- Job: upright side member in the front half of a low driverless carrier's hinged chassis. It joins the hinge to the front castors.
- Datum: ground under the drive axle; x forward, z up.
- Hinge: 25 mm pin at x 85, z 55, in a lined bush 28 mm outside and 8 long. Swing is 4.4° nose down and 2.2° nose up, ended by a 20 mm round buffer that the other half carries at x 85, z 172.
- A 40 × 30 cross tube ends on the inner face at x 200, z 44. The floor's top is at z 50, from x 220 on. A castor bracket spans x 229 to 371, its top at z 118.
- A motor controller has two M4 screws at x 81 and 187, z 113.
- A 16 mm reamer must pass at x 200, z 85; an M10 eye bolt sits at x 340, z 75.
- Load: 2.2 kN down at the tube. Castor wheels touch the floor between x 280 and 320.
- The drive motor reaches x 40.
- 400 a year.

Everything here lies in one plane, so I use a flat plate: S355, 8 mm, as thick as the bush is long, laser cut. The bush's seat is reamed after welding, in line with the opposite plate.

The outline starts at x 57, 17 mm clear of the motor. It is 171 mm high at the hinge and drops to 68 over the castor, level with the bracket's top. There the castor's 1.1 kN on an 85 mm lever gives 93 N m on 6,165 mm³, only 15 MPa.

The buffer runs in a hole that is itself the stop. Its diameter is 20 + 2 × 117 × sin 3.3° = 33.5 mm, and it sits 2.2 mm off the buffer's line because the swing is unequal. At least 9 mm of plate remains beside it.

A 72 × 56 window behind the controller saves 0.25 kg. A 20 mm hole passes the reamer, and a 6.6 mm hole vents the closed tube.

CAD program (CadQuery, mm):

```python
"""Trailing side plate. Drawn flat with its castor toward +x; y is the height above ground, the brief's z.

HINGE_X and the stop's x values count forward as negative, and change sign where the plate is drawn.
"""

from math import radians, sin
import cadquery as cq

SIDES = (-1, 1)  # left, right
LEAD_IN = 0.5
GROUND = 29
FLOOR_TOP = 50
TUBE_X = 200
TUBE_W = 40
TUBE_H = 30
TUBE_Z = GROUND + TUBE_H / 2
TUBE_BACK = TUBE_X + TUBE_W / 2
TUBE_VENT = 6.6
FRONT_T = 8
SIDE_END = 372
TRAILING_TOP = 200
TRAILING_END = 57
HOIST_AT = (340, 75)  # M10 for swivel eye bolts: to tow by with a cover off, and to hoist by with the top plate off too; neither needs power
HINGE_X = -85
HINGE_Z = 55
HINGE_BUSH = 28
HINGE_RANGE = (-4.4, 2.2)  # nose down, nose up; the first leaves room for what castors and rockers give under the full load
HINGE_STOP_ARM, HINGE_STOP_D = 117, 20
HINGE_STOP = (HINGE_X, HINGE_Z + HINGE_STOP_ARM)
HINGE_STOP_HOLE = round(HINGE_STOP_D + 2 * HINGE_STOP_ARM * sin(radians(HINGE_RANGE[1] - HINGE_RANGE[0]) / 2), 1)
HINGE_STOP_HOLE_X = round(HINGE_X - HINGE_STOP_ARM * sin(radians(sum(HINGE_RANGE) / 2)), 1)
SERVO_DRIVE_AT = (134, 113)
SERVO_DRIVE_SCREWS = 53
SIDE_CUTOUT, REAMER_WAY = (72, 56, 12), 20  # the lugs are reamed through the side plates
CASTOR_H = 92
CASTOR_SHIM = 1
ROCKER_TRAVEL = 5
CASTOR_SEAT_T = 10
CASTOR_SEAT_TOP = CASTOR_H + CASTOR_SHIM + CASTOR_SEAT_T
ROCKER_BUFFER_H = 5
BRACKET_T = 5
BRACKET_TOP = CASTOR_SEAT_TOP + ROCKER_TRAVEL + ROCKER_BUFFER_H + BRACKET_T
LUG_Z = 85


def rounded(corners):
    """A face through corners (x, y, radius)."""
    points = [(x, y) for x, y, _ in corners]
    face = cq.Sketch().polygon([*points, points[0]])
    for x, y, radius in corners:
        if radius:
            face = face.reset().vertices(cq.selectors.NearestToPointSelector((x, y, 0))).fillet(radius)
    return face.reset()


def bore(d, length):
    """A bore up from z = 0, with a lead-in at each mouth."""
    r = d / 2
    return (
        cq.Workplane("XZ")
        .polyline([(0, 0), (r + LEAD_IN, 0), (r, LEAD_IN), (r, length - LEAD_IN), (r + LEAD_IN, length), (0, length)])
        .close()
        .revolve(360, (0, 0, 0), (0, 1, 0))
    )


DRIVE_HOLES = [(SERVO_DRIVE_AT[0] + k * SERVO_DRIVE_SCREWS, SERVO_DRIVE_AT[1]) for k in SIDES]


def side_plate_tail():
    """The part of a side plate's outline that reaches over the cross tube to the castor."""
    return [(205, 140, 20), (235, BRACKET_TOP, 20), (SIDE_END, BRACKET_TOP, 4), (SIDE_END, FLOOR_TOP, 0), (TUBE_BACK, FLOOR_TOP, 0), (TUBE_BACK, GROUND, 0)]


outline = rounded([(TRAILING_END, TRAILING_TOP, 20), (110, TRAILING_TOP, 20), *side_plate_tail(), (TRAILING_END, GROUND, 24)])
plate = cq.Workplane("XY").placeSketch(outline).extrude(FRONT_T)

cutout_w, cutout_h, cutout_r = SIDE_CUTOUT
cutout = (
    cq.Workplane("XY")
    .box(cutout_w, cutout_h, FRONT_T, centered=(True, True, False))
    .edges("|Z")
    .fillet(cutout_r)
    .translate((*SERVO_DRIVE_AT, 0))
)
plate = plate.cut(cutout).cut(bore(HINGE_BUSH, FRONT_T).translate((-HINGE_X, HINGE_Z, 0)))

for d, spots in (
    (REAMER_WAY, [(TUBE_X, LUG_Z)]),
    (HINGE_STOP_HOLE, [(-HINGE_STOP_HOLE_X, HINGE_STOP[1])]),
    (4, DRIVE_HOLES),
    (10, [HOIST_AT]),
    (TUBE_VENT, [(TUBE_X, TUBE_Z)]),
):
    plate = plate.faces(">Z").workplane(origin=(0, 0, FRONT_T)).pushPoints(spots).hole(d)

result = plate
```
